In a robot's wrist, a hollow shaft turns a second shaft at a right angle, one to one. We need the gear on the hollow shaft; its mate will be made to match it, in the same size.

Datum is the point where the axes cross. The hollow shaft has a 35 mm k5 journal, which ends 30 mm from the datum. A shoulder lies at 55 mm, with a 0.5 mm shim on it to set the mesh. The journal has a seat for a flat key, 10 mm wide, that stands 2.3 mm into the gear. The mate goes in through an 80 mm bore, so neither gear may be larger.

Torque is 36 N m continuous and 91 N m peak, both ways, at up to 1,530 rpm in grease or oil. The robot carries people, so it must run smoothly. Forty a year.

The 80 mm bore sets the size: 18 teeth of module 4 give a 72 mm pitch circle and 77.7 mm over the tips. With a 14 mm face, the peak puts 91 / 0.031 = 2.9 kN on the teeth, so I choose 16MnCr5, case hardened.

A 30° spiral moves the contact 8 mm round over the face width, three quarters of a tooth pitch, so the load passes gradually from tooth to tooth. The blank is turned, the teeth are milled, the bore is ground, and the gear is lapped with its mate.

Spiral teeth also push and pull along the shaft. The bore is therefore 0.02 mm under 35 mm for a shrink fit, and an M6 set screw sits opposite the keyway. The 52 mm hub leaves 6 mm over the key. A narrow ring at the back, 54.5 mm from the datum, bears on the shim.

The part in FreeCAD (millimetres):

```python
"""Hollow mitre gear."""

import math
import FreeCAD as App
import Part
from FreeCAD import Vector

SHRINK = 0.02
FLAT_KEY_W, FLAT_KEY_RISE = 10, 2.4  # rise in the hub
BACKLASH = 0.12
MITRE_M, MITRE_Z, MITRE_TOE, MITRE_FROM, MITRE_BACK, MITRE_SPIRAL = 4, 18, 0.725, 30, 55, 30  # a right and a left hand are lapped as a pair
TUBE_JOURNAL = 35
MITRE_HUB = 52
MITRE_SET = 47
SET_SCREW_D = 6
GEAR_SHIM_T = 0.5

ORIGIN = Vector(0, 0, 0)
AXIS_Z = Vector(0, 0, 1)


def revolved(points):
    """A solid about Z from its half section (radius, z)."""
    corners = [Vector(r, 0, z) for r, z in points]
    return Part.Face(Part.makePolygon(corners + corners[:1])).revolve(ORIGIN, AXIS_Z, 360)


def keyway(d, z0, z1):
    return Part.makeBox(d / 2 + FLAT_KEY_RISE, FLAT_KEY_W, z1 - z0, Vector(0, -FLAT_KEY_W / 2, z0))


def half_tooth(module, teeth, radius, spiral=0):
    """Half the angle at that radius of an involute tooth, which has 20 degrees square to its line."""
    pitch_r = module * teeth / 2
    base_r = pitch_r * math.cos(math.atan(math.tan(math.radians(20)) / math.cos(math.radians(spiral))))

    def involute(r):
        a = math.acos(base_r / max(r, base_r))
        return math.tan(a) - a

    return (math.pi * module / 2 - BACKLASH) / (2 * pitch_r) + involute(pitch_r) - involute(radius)


def set_screw_hole(outside, bore, z):
    """On that diameter, opposite the key."""
    depth = (outside - bore) / 2 + 2
    return Part.makeCylinder(SET_SCREW_D / 2, depth + 0.5, Vector(-outside / 2 - 0.5, 0, z), Vector(1, 0, 0))


MITRE_END = MITRE_BACK - GEAR_SHIM_T


def mitre_point(height, across=0.0, share=1.0):
    """A point of the tooth gap on +X: height over the pitch cone at the heel, share of the way from apex to heel."""
    r, lean = MITRE_M * MITRE_Z / 2, height * math.sqrt(0.5)
    return Vector(r + lean, across, r - lean) * share


def mitre_flank():
    """(height, half gap) up one flank at the heel: the involute of the back cone."""
    teeth = MITRE_Z * math.sqrt(2)
    pitch_r = MITRE_M * teeth / 2
    gaps = [(r, math.pi / teeth - half_tooth(MITRE_M, teeth, r, MITRE_SPIRAL)) for r in (pitch_r + MITRE_M * (k / 4 - 1.25) for k in range(11))]
    return [(r * math.cos(a) - pitch_r, r * math.sin(a)) for r, a in gaps]


def mitre_blank(bore):
    cone = [mitre_point(MITRE_M, share=MITRE_TOE), mitre_point(MITRE_M), mitre_point(-1.75 * MITRE_M)]
    r, hub, toe, heel = bore / 2, MITRE_HUB / 2, cone[0], cone[-1]
    return revolved([(r, MITRE_FROM + 0.5), (r + 0.5, MITRE_FROM), (toe.x + toe.z - MITRE_FROM, MITRE_FROM), *((p.x, p.z) for p in cone), (hub, heel.z), (hub, MITRE_BACK - 3), (hub - 1, MITRE_BACK - 2),
                     (r + 4, MITRE_BACK - 2), (r + 4, MITRE_END), (r + 0.5, MITRE_END), (r, MITRE_END - 0.5)])


def spiralled(point, hand):
    """A point of a straight tooth, turned to its place on the spiral one."""
    middle = mitre_point(0, share=(1 + MITRE_TOE) / 2).Length
    angle = hand * math.degrees(math.sqrt(2) * math.tan(math.radians(MITRE_SPIRAL)) * math.log(point.Length / middle))
    return App.Rotation(AXIS_Z, angle).multVec(point)


def spline(points):
    curve = Part.BSplineCurve()
    curve.interpolate(points)
    return curve.toShape()


journal = TUBE_JOURNAL
hand = 1


def gap(share):
    left, right = ([spiralled(mitre_point(h, s * w, share), hand) for h, w in mitre_flank()] for s in (1, -1))
    return Part.Wire([spline(left), Part.LineSegment(left[-1], right[-1]).toShape(), spline(right[::-1]), Part.LineSegment(right[0], left[0]).toShape()])


toe, heel = MITRE_TOE - 0.03, 1.04
bore = journal - SHRINK
room = Part.makeLoft([gap(toe + (heel - toe) * k / 4) for k in range(5)], True, False, False, 8)

part = mitre_blank(bore)
part = part.cut([room.rotated(ORIGIN, AXIS_Z, (k + 0.5) * 360 / MITRE_Z) for k in range(MITRE_Z)]).removeSplitter()
part = part.cut([keyway(bore, MITRE_FROM - 1, MITRE_BACK), set_screw_hole(MITRE_HUB, bore, MITRE_SET)]).removeSplitter()

result = part
Part.show(result)
```
